A rear cog slides onto splines and needs something to keep it there. The splines carry all the torque; this piece only stops the cog from moving outward, and clubs will remove it to change cogs.

Count outward from the cog's outer face. The cog's bore is 34.3 mm. The body that carries it has an M30 × 1 thread from 1.3 to 6 mm. The chain's plates come in to a radius of 28 mm, and the frame begins at 11 mm. The workshop spanner is a hook type with a 5 mm round pin.

Mud, water and frequent washing. Quantity: 3,000 a year.

Since it carries no torque, aluminium 6061 is strong enough and light. It is turned, threaded and anodised against the wet.

The ring is 6 mm thick and ends level with the thread, so 4.7 mm of thread is engaged and nothing stands out toward the frame. It is 40 mm across, which laps the cog by 2.85 mm and stays well inside the chain.

Six round notches of 5 mm suit the spanner's pin, so one is always within reach. They are cut 2 mm into the rim. That leaves 3 mm of metal to the thread, and even at a notch the ring still laps the cog by 0.85 mm.

The model, in OpenSCAD:

```openscad
// Lock ring.

$fn = 96;

LOCK_THREAD = [30, 1];
LOCK_RING_D = 40;
LOCK_RING_T = 6;
HOOK_NOTCH_D = 5;

eps = 0.01;

difference() {
    cylinder(d = LOCK_RING_D, h = LOCK_RING_T);

    translate([0, 0, -eps])
        cylinder(d = LOCK_THREAD[0], h = LOCK_RING_T + 2 * eps);

    // Six notches for a hook spanner in the rim.
    for (i = [0 : 5])
        rotate([0, 0, 30 + i * 60])
            translate([LOCK_RING_D / 2 + 0.5, 0, -eps])
                cylinder(d = HOOK_NOTCH_D, h = LOCK_RING_T + 2 * eps);
}
```
